A spraying drone carries its liquid in two of these containers, so 40 are needed a year, with little money for tooling. Each must hold 4.4 litres with some headroom, unpressurised, and stand water-based crop sprays and disinfectants. Measured from the middle of the underside, with y to the rear, a bracket supports it from below and along one side. Its upright is 70 mm wide, centred on y = 0, and carries a 4 mm liner; two 20 mm straps at y = ±22 go round both. A vented cap with a 54 x 4 mm canister thread closes the top, toward the front. A rubber bush for a 12 mm hole takes the outlet in the rear face, 27 mm up. Room is 130 mm wide, 258 mm long and 230 mm high with the cap's neck. Landings load the full container with about 8 g.

HDPE stands the liquids and takes knocks. At 40 a year I choose rotomoulding: a hollow body in one piece, from a simple two-part mould that opens sideways.

The body is 114 x 250 x 200 mm with a 3 mm wall. It holds an estimated 4.65 L, of which about 5 % is headroom. Generous radii and sloping lower and upper sides help the powder to coat the corners evenly.

A waist 4 mm deep, and 76 mm long at its floor, runs right round the middle. It takes the liner and keeps both straps from wandering, so the container can't slide lengthwise.

The neck stands at y = -77, 18 mm high, with two turns of thread moulded on, 54 mm over the crests. The mould's parting plane runs through the neck's axis, so the thread comes free without unscrewing. The neck is moulded shut with a dome, which is then cut off to give a flat rim for the cap's seal. The 12 mm outlet hole is drilled afterwards.

CAD program (build123d, mm):

```python
"""Tank."""

from build123d import *

TANK_W = 114
TANK_H = 200
TANK_WALL = 3
TANK_L, WAIST_L, WAIST_DEPTH = 250, 74, 4  # 4.4 L and 5 % of headroom
TANK_TAPERS, TANK_ROUND = ((15, 46), (10, 28)), 16  # inward and upright run at the bottom and at the shoulder
NECK_D = 54
NECK_H = 18
NECK_Y = -77
CAP_D = 64
NECK_DOME = 12  # moulded on the neck and cut off
NECK_PITCH = 4
NECK_THREAD_Z = 7
NECK_THREAD_H = 1.8
NECK_ROOT = NECK_D - 2 * NECK_THREAD_H
OUTLET_D = 12
OUTLET_Z = 27
BASED = (Align.CENTER, Align.CENTER, Align.MIN)


def section(*points):
    """Half of a round piece's section, from points (radius, height)."""
    with BuildSketch(Plane.XZ) as half:
        Polygon(*points, align=None)
    return half.sketch


def tank_section(inset=0):
    (foot_in, foot_up), (top_in, top_up) = TANK_TAPERS
    half = [(TANK_W / 2 - foot_in, 0), (TANK_W / 2, foot_up), (TANK_W / 2, TANK_H - top_up), (TANK_W / 2 - top_in, TANK_H)]
    with BuildSketch() as outline:
        Polygon(*half, *[(-x, z) for x, z in half[::-1]], align=None)
        levels = outline.vertices().group_by(Axis.Y)
        fillet(levels[0] + levels[3], 22)
        fillet([v for v in outline.vertices() if abs(v.X) > TANK_W / 2 - 0.01], 50)
        if inset:
            offset(amount=-inset)
    return outline.sketch


def neck_turn(play=0):
    """One turn of the neck's thread, rising from z = 0. Play is added above and outside: a cap bears on the lower flank."""
    root, tip = NECK_ROOT / 2 - 0.5, NECK_D / 2 + play
    with BuildPart() as turn:
        with BuildLine() as helix:
            Helix(NECK_PITCH, NECK_PITCH, NECK_ROOT / 2)
        sweep(section((root, -1.5), (tip, (tip - root) / 2 - 1.5), (tip, 1.5 + 2 * play - (tip - root) / 2), (root, 1.5 + 2 * play)), helix.wire(), is_frenet=True)
    return turn.part


def tank_body(inset=0):
    """The closed moulding as a solid, or what lies inset within it."""
    with BuildPart() as lobe:
        with BuildSketch(Plane.XZ.offset(WAIST_L / 2 + inset)):
            add(tank_section(inset))
        extrude(amount=(TANK_L - WAIST_L) / 2 - 2 * inset)
        fillet(lobe.faces().sort_by(Axis.Y)[0].edges(), TANK_ROUND - inset)
        chamfer(lobe.faces().sort_by(Axis.Y)[-1].edges(), WAIST_DEPTH + 1 - 0.6 * inset)
    r, top = NECK_ROOT / 2 - inset, TANK_H - inset
    root = [(r + inset, top - 5), (r + inset, top), (r, TANK_H)] if inset else [(r, top - 5)]
    with BuildPart() as neck:
        revolve(section((0, top - 5), *root, (r, top + NECK_H + NECK_DOME), (0, top + NECK_H + NECK_DOME)), Axis.Z)
        fillet(neck.edges().sort_by(Axis.Z)[-1], 8 - inset)
        for k in range(0 if inset else 2):
            add(Pos(0, 0, TANK_H + NECK_THREAD_Z + k * NECK_PITCH) * Rot(0, 0, 90) * neck_turn())
    with BuildPart() as body:
        add(lobe.part)
        mirror(about=Plane.XZ)
        with BuildSketch(Plane.XZ):
            add(tank_section(WAIST_DEPTH + inset))
        extrude(amount=WAIST_L / 2 + 20, both=True)
        with Locations((0, NECK_Y)):
            add(neck.part)
    return body.part


with BuildPart() as tank:
    add(tank_body())
    add(tank_body(TANK_WALL), mode=Mode.SUBTRACT)
    with Locations((0, NECK_Y, TANK_H + NECK_H)):
        Box(CAP_D, CAP_D, 2 * NECK_DOME, align=BASED, mode=Mode.SUBTRACT)
    with Locations(Pos(0, TANK_L / 2, OUTLET_Z) * Rot(-90, 0, 0)):
        Hole(OUTLET_D / 2, 2 * TANK_WALL)

result = tank.part
```
